Each of a drone's four propellers needs a hub between the motor's bell and its two folding blades: 400,000 a year.

Datum: centre of the bell's top face, z up, mm. The bell is 18.2 across. Its 1.5 mm shaft stands 3.6 above the face, and two M1.6 threads lie 7.2 either side of it. The screws come down through a bar on top, which is clamped with the hub to the bell. They are also the blades' pivots.

A blade's root is 1.6 thick and 6.6 across, with a 3.46 bore, and must stay free to swing when the screws are tight. A heel on the root reaches 4.4 from the pivot. The hub should stop it when the blade has folded back about 98°, yet let the round root pass.

At 9,000 rpm each blade pulls outward with about 39 N. Motor torque is up to 16 N mm.

The blades must stay loose while the screws are tight, so the clamping force needs its own path. Two sleeves, 3.3 mm across, stand 1.75 mm high on a 1.2 mm plate. The bar lands on them, and the 1.6 mm roots keep 0.15 mm of play.

Each sleeve takes 39 N over 3.3 × 1.6 mm, about 7 MPa, which glass-filled nylon carries easily. The screw inside ties it to bar and bell.

A boss of the same height stands in the middle. Its radius of 3.3 mm leaves 7.2 − 3.3 = 3.9 mm to each pivot: the root, at 3.3, passes and the heel, at 4.4, is stopped.

A 1.54 mm bore with a lead-in centres the hub on the shaft. Sleeves, boss and holes all stand along z, so it moulds without slides, which matters at 400,000 a year.

The model, in OpenSCAD:

```openscad
// Hub.

$fn = 96;

LEAD_IN = 0.3;  // the chamfer on spigots, pegs and bores
LEAD_IN_SIDE = 0.2;  // how far it cuts in from the side of a spigot
SHAFT_D = 1.5;
PIVOT_R = 7.2;
HUB_D = 11.6;
HUB_T = 1.2;
EYE_D = 6.6;
SLEEVE_D = 3.3;
SLEEVE_H = 1.75;
SIDES = [1, -1];  // right, left

BORE_D = SHAFT_D + 0.04;
PIVOT_HOLE_D = 2 * 0.84;
TOP = HUB_T + SLEEVE_H;
eps = 0.01;

// The children at the right pivot and their twins on the left.
module both() {
    for (side = SIDES)
        translate([side * PIVOT_R, 0, 0])
            children();
}

// A round spigot, d across, from within the plate to the top, chamfered there.
module spigot(d) {
    rotate_extrude()
        polygon([
            [0, HUB_T / 2],
            [d / 2, HUB_T / 2],
            [d / 2, TOP - LEAD_IN],
            [d / 2 - LEAD_IN_SIDE, TOP],
            [0, TOP]
        ]);
}

// A hole d across, right through the hub.
module hole(d) {
    translate([0, 0, -eps])
        cylinder(d = d, h = TOP + 2 * eps);
}

// The chamfer at the mouth of a hole d across, which runs up from z = 0.
module lead_in(d) {
    translate([0, 0, -eps])
        cylinder(
            r1 = d / 2 + LEAD_IN + eps,
            r2 = d / 2 - 0.05,
            h = LEAD_IN + 0.05 + eps
        );
}

difference() {
    union() {
        linear_extrude(HUB_T) {
            circle(d = HUB_D);
            hull()
                both() circle(d = EYE_D);
        }
        // sleeves for the blades and a boss for the shaft
        both() spigot(SLEEVE_D);
        spigot(EYE_D);
    }
    hole(BORE_D);
    lead_in(BORE_D);
    both() hole(PIVOT_HOLE_D);
}
```
